- Covers the electronics of a pocket quadcopter and closes its body from above.
- Measured from the body centre and the floor under the feet, nose toward -y, in mm.
- It stands on the frame at z 24: a square with sides hollowed to 17.1 from the centre (radius 29) and corner flats at 28.9.
- Four 1.4 mm tapping screws come up at (±8, ±14.4). The frame's webs end at z 23.4, each at the bottom of a round recess 3.3 wide and 0.5 deep that locates the canopy; the screw tips end at z 27.1. These screws hold the whole body together.
- The flight board's top is at z 25; a wire aerial on it reaches z 27.4.
- A foam ring round the air pressure sensor, 6.5 outside, 3.4 inside and 2 high, stands on the board at (3.7, -7). It must be squeezed to 1.4.
- Rotor blades pass over the corners, their undersides at z 28.3 or higher.
- Indoor use with frequent knocks; 200,000 a year.

The blades limit the height at the corners and the electronics set it in the middle, so the top is a shallow dome of 130 mm radius. It peaks at z 29.4 and falls to about z 27 where the blade tips pass. The flanks lean in by 30°, which also frees them from the mould.

It is injection moulded in ABS, which takes tapping screws and knocks, with a 0.95 mm wall. Four 3.1 mm bosses reach down to z 23.4 and meet the frame's webs. Their 1.1 mm pilot holes take the last 3.7 mm of each screw. A 0.7 mm rib ties each boss to the nearest flank.

A moulded ring, 0.95 mm wide, stands over the middle of the foam collar and ends 1.4 mm above the board. It gives the squeeze without another piece.

The part in CadQuery (millimetres):

```python
"""Canopy."""

import math
import cadquery as cq

WAIST = 17.1  # centre to the middle of a hollow side
HOLLOW_R = 29
TIP = 28.9  # centre to a corner's flat
TIP_R = 2.6
WALL = 0.95
CORE_DRAFT = 0.75
PLAY = 0.1  # a side, between mouldings
RIB = 0.7
Z_RIM = 24
Z_TOP = 29.4
DOME_R = 130
FLANK = 30  # lean of the hollow flanks
CROWN_TIP, CROWN_TIP_R = 26.8, 1.5  # the corners' flats where the flanks, drawn on, reach Z_TOP
CREASE_R = 0.7
RIM_H = 0.5  # upright edge under the flanks
PILOT_D, CLEAR_D = 1.1, 1.6
BODY_SCREWS = [(sx * 8, sy * 14.4) for sy in (-1, 1) for sx in (-1, 1)]
BOSS_D = 3.1  # each screw draws its boss down on a web of the frame
Z_BOSS = 23.4
Z_PILOT_END = 27.4
BOARD_T = 0.8
Z_BOARD = 24.2
Z_BOARD_TOP = Z_BOARD + BOARD_T
BAROMETER_AT, FOAM_D, FOAM_T, FOAM_HOLE_D, FOAM_SQUEEZE = (3.7, -7), 6.5, 2, 3.4, 0.6


def tan(degrees):
    return math.tan(math.radians(degrees))


def plan(z, inset=0.0, waist=WAIST, tip=TIP, tip_r=TIP_R):
    """The body's outline: a square with hollow sides and blunt corners."""
    outline = (
        cq.Sketch()
        .rect(2 * (tip - inset), 2 * (tip - inset), angle=45)
        .parray(waist + HOLLOW_R, 0, 360, 4)
        .circle(HOLLOW_R + inset, mode="s")
        .reset()
        .clean()
        .vertices()
        .fillet(tip_r - inset)
        .reset()
    )
    return outline.moved(cq.Location(cq.Vector(0, 0, z)))


def canopy_form(wall=0.0):
    """The canopy's outside, or with a wall the room in it: leaning flanks under a shallow dome."""
    inset = wall / math.cos(math.radians(FLANK))
    crown = plan(Z_TOP, inset, WAIST - (Z_TOP - Z_RIM - RIM_H) * tan(FLANK), CROWN_TIP, CROWN_TIP_R)
    dome = (
        cq.Workplane("XY")
        .sphere(DOME_R - wall)
        .rotate((0, 0, 0), (0, 1, 0), 90)
        .translate((0, 0, Z_TOP - DOME_R - 0.001))
    )
    form = (
        cq.Workplane("XY")
        .placeSketch(plan(Z_RIM, inset), plan(Z_RIM + RIM_H, inset), crown)
        .loft(ruled=True)
        .intersect(dome)
    )
    if not wall:
        form = form.faces("%SPHERE").edges().fillet(CREASE_R)
    return form


bosses = (
    cq.Workplane("XY", origin=(0, 0, Z_BOSS))
    .pushPoints(BODY_SCREWS)
    .circle(BOSS_D / 2)
    .extrude(Z_TOP - Z_BOSS, taper=-CORE_DRAFT)
)
ribs = (  # each is tied to the flank
    cq.Workplane("XY", origin=(0, 0, Z_RIM + PLAY))
    .pushPoints([(x, y + math.copysign(4.5 / 2, y)) for x, y in BODY_SCREWS])
    .rect(RIB, 4.5)
    .extrude(Z_TOP - Z_RIM, taper=-CORE_DRAFT)
)
ring = (  # a ring presses on the barometer's foam
    cq.Workplane("XY", origin=(*BAROMETER_AT, Z_BOARD_TOP + FOAM_T - FOAM_SQUEEZE))
    .circle((FOAM_D + FOAM_HOLE_D) / 4 + WALL / 2)
    .circle((FOAM_D + FOAM_HOLE_D) / 4 - WALL / 2)
    .extrude(Z_TOP - Z_BOARD_TOP)
)
room = canopy_form(WALL / 2).union(
    cq.Workplane("XY", origin=(0, 0, Z_BOSS)).box(2 * TIP, 2 * TIP, Z_RIM - Z_BOSS, centered=(True, True, False))
)
bosses = bosses.union(ribs).union(ring).intersect(room)

pilot = (
    cq.Workplane("XZ")
    .polyline(
        [
            (0, 0),
            (CLEAR_D / 2, 0),
            (PILOT_D / 2, 0.3),
            (PILOT_D / 2, Z_PILOT_END - Z_BOSS),
            (0, Z_PILOT_END - Z_BOSS),
        ]
    )
    .close()
    .revolve(360, (0, 0, 0), (0, 1, 0))
    .val()
)
pilots = (
    cq.Workplane("XY", origin=(0, 0, Z_BOSS))
    .pushPoints(BODY_SCREWS)
    .eachpoint(lambda loc: pilot.moved(loc), True)
)

canopy = canopy_form().cut(canopy_form(WALL)).union(bosses).cut(pilots)

result = canopy
```
